Design the shaft that makes both sides of a palletizer's lift rise together. It lies across the top of the column; positions are measured along it from the column's middle, with the driven side positive.

- Two self-aligning bearings, bore 35 mm, at -245 and +245, held by set screws.
- Two lift chain wheels, teeth at -300 and +300, hubs reaching from 296 to 332 on each side.
- One drive chain wheel, teeth at +396, hub from 364 to 400.
- All three wheels have a 35 mm bore, a 10 mm keyway and a set screw. In the lift wheels the keyway lines up with a tooth gap, and their teeth must stand alike.
- Worst loads: 5.2 kN down on one lift wheel, 2.2 kN pull on the drive wheel, 254 N m of torque at up to 100 rpm.
- The two lift chains normally share the load. If one goes slack, a switch stops the lift.
- Covers leave room from -348 to +427.
- 40 a year.

Every bore is 35 mm, so one plain diameter serves throughout and each wheel slides on from its end. I saw C45 bright bar to 740 mm, from -335 to +405, chamfer the ends and cut the keyseats. No shoulders are needed, because set screws hold bearings and wheels.

The bearing on the driven side sees the most bending. The lift wheel overhangs it by 55 mm and the drive wheel by 151: 5.2 x 55 + 2.2 x 151 = 620 N m if both act in one plane. On 35 mm that is 147 MPa, with 30 MPa of torsion, against a yield of about 300. No keyseat weakens this section.

The shaft turns, so this bending reverses at every turn. Plain C45 bar of this size bears about 200 MPa of that for good, and rubbing under the bearing's ring can take a third off, which leaves about 130. The 147 MPa is above that, but it comes only while one chain carries everything, and then the lift stops. With the load shared, the bending is 2.6 x 55 + 2.2 x 151 = 475 N m, or 113 MPa, which the shaft bears for good. A slack chain must be put right before the lift works on.

The three seats are 10 wide, 5 deep and 36 long, each under its hub. At 254 N m the key presses with 14.5 kN on 26 x 4.3 mm of seat wall, 130 MPa. All three lie on the same side of the shaft, which sets the lift wheels' teeth alike.

The part in FreeCAD (millimetres):

```python
"""Cross shaft."""

import FreeCAD as App
import Part
from FreeCAD import Vector

PRESS = 0.01
LEAD_IN = 0.5
TOOTH_W = 7.2
CHAIN_Y, DRIVE_CHAIN_Y = 300, 396
SHAFT_D = 35
SHAFT_NEAR = -335
SHAFT_FAR = 405
LIFT_HUB = (80, 36)
BIG_HUB = (80, 36)
SHAFT_KEY = (10, 8, 36)  # DIN 6885
EAST = Vector(1, 0, 0)
SIDES = (-1, 1)


def key_depth(key):
    return {5: 3, 6: 3.5, 8: 4, 10: 5}[key[0]]


def keyseat(d, z, key):
    """A DIN 6885 seat on the +x side of a shaft along z."""
    return slot_on(d, z, key).extrude(EAST * -key_depth(key))


def slot_on(d, z, key):
    x, w = d / 2, key[0] / 2
    top, bottom = z + key[2] / 2, z - key[2] / 2
    a, b = Vector(x, -w, bottom + w), Vector(x, w, bottom + w)
    c, e = Vector(x, w, top - w), Vector(x, -w, top - w)
    return Part.Face(Part.Wire([
        Part.Arc(a, Vector(x, 0, bottom), b).toShape(),
        Part.LineSegment(b, c).toShape(),
        Part.Arc(c, Vector(x, 0, top), e).toShape(),
        Part.LineSegment(e, a).toShape(),
    ]))


SHAFT_KEYS_Y = [s * (CHAIN_Y + (LIFT_HUB[1] - TOOTH_W) / 2) for s in SIDES] + [DRIVE_CHAIN_Y - (BIG_HUB[1] - TOOTH_W) / 2]

r = (SHAFT_D - PRESS) / 2
part = Part.makeCylinder(r, SHAFT_FAR - SHAFT_NEAR, Vector(0, 0, SHAFT_NEAR))
part = part.makeChamfer(LEAD_IN, [e for e in part.Edges if isinstance(e.Curve, Part.Circle)])
for z in SHAFT_KEYS_Y:
    part = part.cut(keyseat(SHAFT_D, z, SHAFT_KEY))

result = part
Part.show(result)
```
